- Joins a servo motor to a gearbox and houses the shaft clamp. Datum: face on the gearbox cover, z towards the motor.
- Cover: 80 mm round, recess 52 mm by 3 deep, four M5 threads 12 deep on a 60 mm circle at 0/90/180/270°.
- Motor: 80 mm square flange, 70 mm spigot up to 10 long, four M5 on a 90 mm circle at 45°. Its 40 mm shaft must stop short of z −11.5.
- The clamp turns inside: 45 mm swept diameter, z 1.5 to 13.5; its hub ends at z 16.5. The clamp screw lies across the axis at z 7.5, 14.5 mm off it, on the left as seen from its head with the motor up.
- Fitters reach that screw with a 4 mm hex key from whichever side is free. Push-in caps for 10 mm holes, heads 14 mm.
- Torque 8.5 N m at most; splash and dust; must be light; inside a 100 mm square; 2,000 a year.

The motor's shaft sets the length. With the motor face at z 29, a 40 mm shaft ends at z −11, half a millimetre clear.

A square block of 6061-T6 suits a square motor, so the part is milled from square bar, turned inside from both ends and anodised. The corners are turned to 104 mm, which leaves 4.5 mm outside the motor's threads.

A 48 mm bore clears the clamp by 1.5 mm all round. The motor recess is 70.02 mm across and 10.5 deep: at 10, a full-length spigot would meet the floor with no gap and could keep the motor's flange from seating. Such a spigot stays 2.5 mm from the hub. A 51.97 mm register centres the other end.

Screws to the cover sit in pockets below the recess floor, on 10 mm of metal, so M5 × 20 screws enter the cover by 10. Each side has a 10 mm access hole, 13.5 mm off the axis; the key runs 1 mm off centre and still passes freely.

CAD program (OpenSCAD, mm):

```openscad
// Motor adapter. z = 0 is the face that meets the rear cover.

$fn = 180;
eps = 0.01;

BREAK = 0.3;  // small chamfers
LEAD = 0.5;  // lead-in of bores and spigots
TRIM = 0.8;  // chamfer round the motor end
SLIP = 0.03;  // play of a register, off the spigot
MOTOR_PLAY = 0.02;  // G7: the motor's spigot comes at its full size
ADAPTER_SQUARE = 80;
ADAPTER_D = 104;
ADAPTER_L = 29;
M5_D = 5;
M5_PITCH = 0.8;
M5_CLEAR = 5.5;
M5_POCKET = 9.5;
MOTOR_PILOT_D = 70;
MOTOR_PILOT_DEEP = 10.5;  // 0.5 deeper than the longest spigot, so that the flange seats
MOTOR_CIRCLE = 90;
MOTOR_RECESS_D = MOTOR_PILOT_D + MOTOR_PLAY;
M5_TAP_DEEP = 12;
M5_DRILL_DEEP = 15;
REGISTER_D = 52;
REGISTER_L = 2.5;
CLAMP_ROOM_D = 48;
ADAPTER_CIRCLE = 60;  // the four screws into the rear cover
ADAPTER_GRIP = 10;
CAP_COUNT = 4;
CAP_FROM = 7.5;
CAP_OFFSET = 13.5;
ACCESS_D = 10;

floor_z = ADAPTER_L - MOTOR_PILOT_DEEP;


// Copies evenly spaced round the axis.
module around(count, radius, start = 0) {
    for (k = [0 : count - 1])
        rotate([0, 0, start + 360 * k / count])
            translate([radius, 0, 0])
                children();
}

module outline() {
    intersection() {
        square(ADAPTER_SQUARE, center = true);
        circle(d = ADAPTER_D);
    }
}

module body() {
    hull() {
        linear_extrude(ADAPTER_L / 2)
            offset(delta = -BREAK) outline();
        translate([0, 0, BREAK])
            linear_extrude(ADAPTER_L - BREAK - TRIM) outline();
        translate([0, 0, ADAPTER_L / 2])
            linear_extrude(ADAPTER_L / 2)
                offset(delta = -TRIM) outline();
    }
}

module register() {
    r = (REGISTER_D - SLIP) / 2;
    rotate_extrude()
        polygon([
            [0, -REGISTER_L],
            [r - LEAD, -REGISTER_L],
            [r, LEAD - REGISTER_L],
            [r, eps],
            [0, eps]
        ]);
}

// Clamp room and motor recess, with their lead-ins.
module bore() {
    room = CLAMP_ROOM_D / 2;
    recess = MOTOR_RECESS_D / 2;
    rotate_extrude()
        polygon([
            [0, -REGISTER_L - eps],
            [room + LEAD + eps, -REGISTER_L - eps],
            [room, LEAD - REGISTER_L],
            [room, floor_z - BREAK],
            [room + BREAK, floor_z],
            [recess, floor_z],
            [recess, ADAPTER_L - LEAD],
            [recess + LEAD + eps, ADAPTER_L + eps],
            [0, ADAPTER_L + eps]
        ]);
}

module cover_screw() {
    translate([0, 0, -eps])
        cylinder(d = M5_CLEAR, h = floor_z + eps);
    translate([0, 0, ADAPTER_GRIP])
        cylinder(d = M5_POCKET, h = floor_z - ADAPTER_GRIP + eps);
}

module motor_thread() {
    translate([0, 0, ADAPTER_L - M5_TAP_DEEP])
        cylinder(d = M5_D, h = M5_TAP_DEEP + eps);
    translate([0, 0, ADAPTER_L - M5_DRILL_DEEP])
        cylinder(d = M5_D - M5_PITCH, h = M5_DRILL_DEEP + eps);
}

module access_hole() {
    translate([0, -CAP_OFFSET, CAP_FROM])
        rotate([0, 90, 0])
            cylinder(d = ACCESS_D, h = ADAPTER_SQUARE / 2 - CAP_OFFSET + eps);
}

difference() {
    union() {
        body();
        register();
    }
    bore();
    around(4, ADAPTER_CIRCLE / 2) cover_screw();
    around(4, MOTOR_CIRCLE / 2, 45) motor_thread();
    around(CAP_COUNT, CAP_OFFSET) access_hole();
}
```
